A gripper's finger hangs on three swinging links, which keep its tip upright as it opens and closes. Design that tip. Datum: the inner pivot; positions across the grip and up, in mm.

- Inner pivot at (0, 0): a 5 mm pin, pressed into two links that stand outside the tip, 20 mm apart.
- Outer pivot at (16, 6): one link, 8 mm wide, on the tip's midplane, with a running bore for a 5 mm pin.
- A touch pad, 16 x 32 and 2 mm thick, is stuck on the gripping side. Its face must stand 7.5 mm from the inner pivot, with its lower end 54 mm below.
- Grip force: 48 N held, 86 N at the peak, anywhere on the pad.
- Small parts are picked from flat surfaces, so the end should be slim.

200 tips a year.

The links decide the shape at the top. One runs inside the tip and two outside, so the tip is a fork: 19 mm wide, with a 9 mm slot. That leaves 0.5 mm beside every link.

It is milled from aluminium 7075 plate, then slotted from above and tumbled, as hands and parts touch it. The inner bore is 5.1 mm and runs on its pin. The outer one is reamed 0.03 mm under size and grips its pin, on which the middle link turns.

The gripping side is one flat, 5.5 mm from the inner pivot, so the pad's face comes to 7.5 mm. From the outer pivot the back tapers to an end that is cut off square at 54.5 mm, where the flat ends; it is 5.3 mm thick, and still slim. A round nose of 2.5 mm radius would reach 3 mm below the pad and stand 2 mm behind its face, so the pads couldn't pick a part less than 3 mm high from a table. The square end reaches 0.5 mm below the pad, which keeps the pad's edge off the table; only parts thinner than that stay out of the pads' reach.

The grip strains the tip little: 86 N at the pad's end gives about 4 MPa at the fork. The pressed pin strains it far more: 0.03 mm on 5 mm, in an eye 11 mm across, gives about 450 MPa at the bore, and 7075-T6 yields near 500. So the outer bore must be reamed no tighter. A 2.9 mm cross hole lies near the lower end.

CAD program (FreeCAD, mm):

```python
"""Fingertip. From its inner pivot; the pad's face looks to -x."""

import math
import FreeCAD as App
import Part
from FreeCAD import Vector


def polar(r, angle):
    return Vector(r * math.cos(math.radians(angle)), 0, r * math.sin(math.radians(angle)))


THREADS = {2: (0.4, 2.4, 3.8, 4.4, 1.5), 2.5: (0.45, 2.9, 4.5, 5, 2), 3: (0.5, 3.4, 5.5, 6, 2.5), 4: (0.7, 4.5, 7, 7.6, 3), 5: (0.8, 5.5, 8.5, 9.4, 4), 6: (1, 6.6, 10, 11, 5), 8: (1.25, 9, 13, 14, 6)}
UNDER = 0.03
FINGER_OFFSET = (16, 6)
TIP_L = 57  # down to the round nose, before it is cut off
TIP_FACE = 5.5
TIP_FORK = 6
TIP_HOLE = (-1.5, -48)
PALM_GAP = 9
PALM_T = 5
PIN_D = 5
RUN = 0.1
PALM_Y = PALM_GAP / 2 + PALM_T


def block(xs, ys, zs):
    return Part.makeBox(*(abs(b - a) for a, b in (xs, ys, zs)), Vector(min(xs), min(ys), min(zs)))


def belted(*circles):
    """The face inside a band laid round circles (x, z, radius), given anticlockwise; radius 0 is a corner."""
    spans = []
    for (x0, z0, r0), (x1, z1, r1) in zip(circles, circles[1:] + circles[:1]):
        normal = math.degrees(math.atan2(z1 - z0, x1 - x0) - math.acos((r0 - r1) / math.hypot(x1 - x0, z1 - z0)))
        spans.append((Vector(x0, 0, z0) + polar(r0, normal), Vector(x1, 0, z1) + polar(r1, normal), normal))
    edges = []
    for (x, z, r), (_, arrive, before), (leave, end, after) in zip(circles, spans[-1:] + spans[:-1], spans):
        if (leave - arrive).Length > 1e-6:
            middle = Vector(x, 0, z) + polar(r, before + (after - before) % 360 / 2)
            edges.append(Part.Arc(arrive, middle, leave).toShape())
        edges.append(Part.LineSegment(leave, end).toShape())
    return Part.Face(Part.Wire(edges))


def hole(d, point):
    """A plain hole along y, through the whole width."""
    x, z = point
    return Part.makeCylinder(d / 2, 2 * PALM_Y, Vector(x, -PALM_Y, z), Vector(0, 1, 0))


def clearance(d, point):
    """A clearance hole for a screw of this thread."""
    return hole(THREADS[d][1], point)


x, z = FINGER_OFFSET
outline = belted((0, 0, TIP_FACE), (2.5 - TIP_FACE, 2.5 - TIP_L, 2.5), (x + 1, -14, 3), (x, z, 5.5))
outline.translate(Vector(0, -PALM_Y, 0))
tip = outline.extrude(Vector(0, 2 * PALM_Y, 0))
tip = tip.cut(block((-20, 40), (-PALM_GAP / 2, PALM_GAP / 2), (-TIP_FORK, 20)))
tip = tip.cut(block((-20, 40), (-20, 20), (2.5 - TIP_L, -99)))  # square where the flat ends, so that the pads reach low parts on a table
tip = tip.cut(hole(PIN_D + RUN, (0, 0)))
tip = tip.cut(hole(PIN_D - UNDER, FINGER_OFFSET))
tip = tip.cut(clearance(2.5, TIP_HOLE))

result = tip.removeSplitter()
Part.show(result)
```
